We need the calf side of a knee brace's outer hinge, 20 a year. Heights run along the knee axis from the leg's middle plane, x down the calf.

It holds the outer ring of a 40 x 52 x 7 bearing at heights 58 to 65. Inside the bearing, the thigh side has a stop dog that spans 108 degrees over its rubber faces, which reach from radius 5.6 to 15.6 at heights 58.6 to 65. The dog's middle lies behind the knee axis, square to the thigh. Travel must be 92 degrees, bending from the straight leg. A fixed 9.4 mm tube comes through on the axis to height 52.4, bringing cables of 1.6 and 1.2. They coil under a cover of 46 diameter and 3.3 height on the leg side, then run on to the calf cuff, the 1.6 to 32 behind the middle and the 1.2 to 29 in front of it.

That cuff is 134 round with a 5 wall, its rim at x 118. Two M3 x 16 screws enter it by 8, at 54.4 either side and height 34. Load: 5 N m, 8 at worst.

A cup suits this joint: it encloses the bearing and carries the stop on its floor. It is 58 across and 12 high, printed in PLA with its rim down. Bearing seat and stop faces then stand upright, and the ring rests on a 45-degree cone, so none of them is laid on support.

The seat is 52.3 with twelve ribs in to 52, for a ring centred and bonded with epoxy. The stop is a lug of 360 - 108 - 92 = 160 degrees, its root rounded by 0.8. Its top is level with the rim, so both start on the bed.

A 10.4 bore clears the tube by 0.5 all round. The cover sits in a recess 1.2 deep, and two grooves lead the cables on along the neck and fork.

The neck is 20 x 7. At 5 N m it sees 5,000 / (7 x 20² / 6) = 11 MPa, and 17 at worst, with layers running along it.

CAD program (build123d, mm):

```python
"""Outer calf strut. The origin is on the knee axis in the leg's middle plane; x runs down the calf, y to the front of the leg and z outward."""

import functools
import math
from itertools import accumulate
from build123d import *

MID = 77  # middle plane to the outside of each hinge
FLEXION = 92  # the rims of the cuffs are then 27 apart behind the knee, and still 20 with 10 N m on the stops of both hinges together; they would meet at 104
WALL = 5
STRUT_EDGE = 0.8
CALF_FROM = 118
CALF_R = 67
NECK_TO, FORK_TIP, NECK_BLEND = 32, 16, 14  # the flat part ends 6 beyond this; the tips end this far from the middle plane; radius between neck and cup
CUP_D, CUP_BACK, CUP_FLOOR, CUP_RIM, CALF_NECK, CALF_NECK_T = 58, 53, 57.2, 65, 20, 7
CALF_FORK_EDGE = [(50, 10.3), (64, 13), (81, 21), (96, 33), (107, 46), (113, 58), (115.5, 72)]
CALF_FORK_ROWS = [(NECK_TO + 6, CUP_BACK + CALF_NECK_T, CALF_NECK_T, 0), (45, 60.6, 7, 0.3), (54, 61.6, 6.9, 0.7), (70, 63.4, 6.8, 1), (86, 64.9, 6, 1), (102, 66.1, 5.2, 1), (CALF_FROM, CALF_R, WALL, 1)]
CALF_FORK_HOLE = (59.5, 4.5, 16.5)
FORK_GRIP = 8  # under the heads of the fork screws
BOLT_HOLE = 3.3
SCREW_DEPTH = 2.8  # of a fork screw's axis under the cuff's outside
CALF_SCREW_ANGLE = 58
RIM_SWELL = (0.5, 2.5, 10)  # its middle lies so far inside the screw's axis; half thickness, half width
FORK_SWELL = [(0, *RIM_SWELL), (-FORK_GRIP, -0.2, 3.2, 5)]
M3_HEAD_ROOM = 6.4
BEARING_OD = 52
BEARING_B = 7
BEARING_EDGE = 0.25
BEARING_Z = CUP_RIM - BEARING_B
SEAT_PLAY, RIBS, RIB_D, LEAD_IN = 0.3, 12, 1.6, 0.5
DOG_ANGLE, DOG_MIDDLE = 108, 90  # over its rubber faces; its middle is counted from an x that runs up the thigh, and lies behind the knee axis
LUG_ANGLE, LUG_MIDDLE = 360 - DOG_ANGLE - FLEXION, DOG_MIDDLE + FLEXION / 2
LUG_IN, LUG_OUT, LUG_ROOT = 5.2, 15.6, 0.8  # its top is level with the cup's rim, and both are printed on the bed
SENSOR_CABLE, PAD_LEAD, GROOVE_PLAY, GROOVE_COVER = 1.6, 1.2, 0.4, 0.3
SENSOR_RUN = (-PAD_LEAD / 2, -1.5, -5.5, -11.5, -19.5, -28, -31.9)
LEAD_RUN = (SENSOR_CABLE / 2, 2.8, 6, 11.5, 18.5, 26, 29.1)
COVER_D = 46
COVER_SUNK = 1.2
BASE = (Align.CENTER, Align.CENTER, Align.MIN)
TOP = (Align.CENTER, Align.CENTER, Align.MAX)


def polar(r, angle, centre=(0, 0)):
    return (centre[0] + r * math.cos(math.radians(angle)), centre[1] + r * math.sin(math.radians(angle)))


def on_calf(x, angle, depth=0):
    return Pos(x, 0, 0) * Rot(-angle, 0, 0) * Pos(0, 0, CALF_R - depth)


ALONG = Rot(0, -90, 0)  # turns a screw so that its shank points away from the knee
CALF_SCREWS = [on_calf(CALF_FROM, s * CALF_SCREW_ANGLE, SCREW_DEPTH) for s in (-1, 1)]


def groove(places, width, depth):
    """The cutter of a cable's groove, through places whose z points into the wall."""
    with BuildPart() as cutter:
        for place in places:
            with BuildSketch(Plane(place * Pos(0, 0, depth) * Rot(0, 90, 0))):
                Rectangle(depth + 2, width, align=(Align.MIN, Align.CENTER))
        loft(ruled=True)
    return cutter.part


def sector(r0, r1, middle, angle, z=0):
    with BuildSketch(Plane.XY.offset(z)) as sketch:
        with BuildLine():
            arcs = [CenterArc((0, 0), r, middle - angle / 2, angle) for r in (r0, r1)]
            Line(arcs[0] @ 0, arcs[1] @ 0)
            Line(arcs[0] @ 1, arcs[1] @ 1)
        make_face()
    return sketch.sketch


def swells(places, sections):
    """Low, round swells of the wall at the fork screws."""
    with BuildPart() as pads:
        for place in places:
            for x, inward, *half in sections:
                with BuildSketch(Plane(place * Pos(x, 0, -inward) * Rot(0, 90, 0))):
                    Ellipse(*half)
            loft(ruled=True)
    return pads.part


def calf_points(inset):
    return [polar(CALF_R - inset, a) for a in range(0, 181, 12)]


def under_fork(rows, run, middle, radius):
    """Places on the leg side of a fork, one at each row; z points into the wall."""
    slopes = [math.asin((y - middle) / radius) for y in run]
    return [Pos(x, y, crown - thick - share * radius * (1 - math.cos(a))) * Rot(-math.degrees(math.atan(share * math.tan(a))), 0, 0) for (x, crown, thick, share), y, a in zip(rows, run, slopes)]


SENSOR_FORK_WAY, LEAD_FORK_WAY = ([Pos(COVER_D / 2 - 1, run[0], CUP_BACK), *under_fork(CALF_FORK_ROWS, run, 0, CALF_R - WALL)] for run in (SENSOR_RUN, LEAD_RUN))


def strut(eye_d, neck, edge, rows, hole, points, both_sides=False):
    """Neck and fork: flat at the hinge, and curving more and more toward the section of the cuff."""
    flat_to, rim, full = rows[0][0], rows[-1][0], rows[-1][1]
    with BuildSketch() as plan:
        with BuildLine():
            Polyline((flat_to, neck / 2), (0, neck / 2), (0, 0), (rim, 0), (rim, edge[-1][1]), edge[-1])
            Spline((flat_to, neck / 2), *edge, tangents=((1, 0), Vector(edge[-1]) - Vector(edge[-2])))
        make_face()
        mirror(about=Plane.XZ)
        Circle(eye_d / 2)
        fillet(plan.vertices().filter_by_position(Axis.X, 1, eye_d / 2), NECK_BLEND)
    with BuildSketch() as opening:
        Polygon((hole[0], -hole[1]), (rim, -hole[2]), (rim, hole[2]), (hole[0], hole[1]), align=None)
        fillet(opening.vertices().group_by(Axis.X)[0], 4.5)
    steps = list(accumulate(map(math.dist, points(0), points(0)[1:]), initial=0))
    with BuildPart() as fork:
        for x, crown, thick, share in rows:
            with BuildSketch(Plane.YZ.offset(x)):
                with BuildLine():
                    sides = [Edge.make_spline([(y, crown - down - share * (full - inset - z)) for y, z in points(inset)], parameters=steps) for inset, down in ((0, 0), (WALL, thick))]
                    add(sides)
                    Line(sides[0] @ 0, sides[1] @ 0)
                    Line(sides[0] @ 1, sides[1] @ 1)
                make_face()
        loft()
        extrude(plan.sketch.moved(Pos(0, 0, FORK_TIP)), MID, dir=(0, 0, 1), mode=Mode.INTERSECT)
        extrude(opening.sketch, MID + 1, dir=(0, 0, 1), mode=Mode.SUBTRACT)
    with BuildPart() as whole:
        extrude(plan.sketch.moved(Pos(0, 0, rows[0][1])), rows[0][2], dir=(0, 0, -1))
        split(bisect_by=Plane.YZ.offset(flat_to), keep=Keep.BOTTOM)
        add(fork.part)
        skins = ShapeList(f for f in whole.faces() if f.area > 1000 and (f.geom_type == GeomType.BSPLINE or abs(f.normal_at().Z) > 0.99))
        edges = [e for f in skins if both_sides or f.center().Z > rows[0][1] - rows[0][2] / 2 for e in f.edges()]
        fillet([e for e in edges if edges.count(e) == 1 and e.center().X < rim - 0.1 and e.center().Z > FORK_TIP + 0.1], STRUT_EDGE)
    return whole.part


def fork_holes(places):
    with Locations(*[p * Pos(-FORK_GRIP, 0, 0) * ALONG for p in places]):
        Cylinder(BOLT_HOLE / 2, FORK_GRIP + 1, align=TOP, mode=Mode.SUBTRACT)
        Cylinder(M3_HEAD_ROOM / 2, 12, align=BASE, mode=Mode.SUBTRACT)


def seat_ribs(middle, start, end):
    """Round ribs on a bearing's seat; they begin behind its lead-in, on a point."""
    way = math.copysign(1, end - start)
    with BuildPart() as rib:
        with BuildSketch(Plane.XZ):
            Polygon((0, start + way * LEAD_IN), (RIB_D / 4, start + way * LEAD_IN), (RIB_D / 2, start + 3 * way * LEAD_IN), (RIB_D / 2, end), (0, end), align=None)
        revolve(axis=Axis.Z)
    with BuildPart() as ribs:
        with PolarLocations(middle, RIBS, start_angle=180 / RIBS):
            add(rib.part)
    return ribs.part


@functools.cache
def calf_strut():
    bore, land = (BEARING_OD + SEAT_PLAY) / 2, BEARING_OD / 2 - BEARING_EDGE
    with BuildPart() as part:
        add(strut(CUP_D, CALF_NECK, CALF_FORK_EDGE, CALF_FORK_ROWS, CALF_FORK_HOLE, calf_points, both_sides=True))
        with Locations((0, 0, BEARING_Z)):
            Cylinder(CUP_D / 2, CUP_RIM - BEARING_Z, align=BASE)
        chamfer(part.edges().filter_by(GeomType.CIRCLE).filter_by_position(Axis.Z, CUP_RIM - 0.01, CUP_RIM + 0.01), LEAD_IN)
        with BuildSketch(Plane.XZ):
            Polygon((0, CUP_FLOOR), (land - BEARING_Z + CUP_FLOOR, CUP_FLOOR), (bore, BEARING_Z + bore - land), (bore, CUP_RIM - LEAD_IN), (bore + LEAD_IN, CUP_RIM), (0, CUP_RIM), align=None)
        revolve(axis=Axis.Z, mode=Mode.SUBTRACT)
        add(seat_ribs((BEARING_OD + RIB_D) / 2, CUP_RIM, BEARING_Z))
        extrude(sector(LUG_IN, LUG_OUT, LUG_MIDDLE, LUG_ANGLE, CUP_FLOOR), CUP_RIM - CUP_FLOOR, dir=(0, 0, 1))
        root = part.edges().filter_by_position(Axis.Z, CUP_FLOOR - 0.01, CUP_FLOOR + 0.01)
        fillet([e for e in root if e.geom_type == GeomType.LINE or abs(e.radius - LUG_OUT) < 0.01], LUG_ROOT)
    return part.part


with BuildPart() as part:
    add(calf_strut())
    add(swells(CALF_SCREWS, FORK_SWELL))
    fork_holes(CALF_SCREWS)
    with Locations((0, 0, CUP_BACK)):  # the bore for the fixed tube, and the recess of the cable cover
        Cylinder(LUG_IN, CUP_RIM - CUP_BACK, align=BASE, mode=Mode.SUBTRACT)
        Cylinder((COVER_D + SEAT_PLAY) / 2, COVER_SUNK, align=BASE, mode=Mode.SUBTRACT)
    for way, d in ((SENSOR_FORK_WAY, SENSOR_CABLE), (LEAD_FORK_WAY, PAD_LEAD)):
        add(groove([*way, way[-1] * Pos(1, 0, 0)], d + GROOVE_PLAY, d + GROOVE_COVER), mode=Mode.SUBTRACT)

result = part.part
```
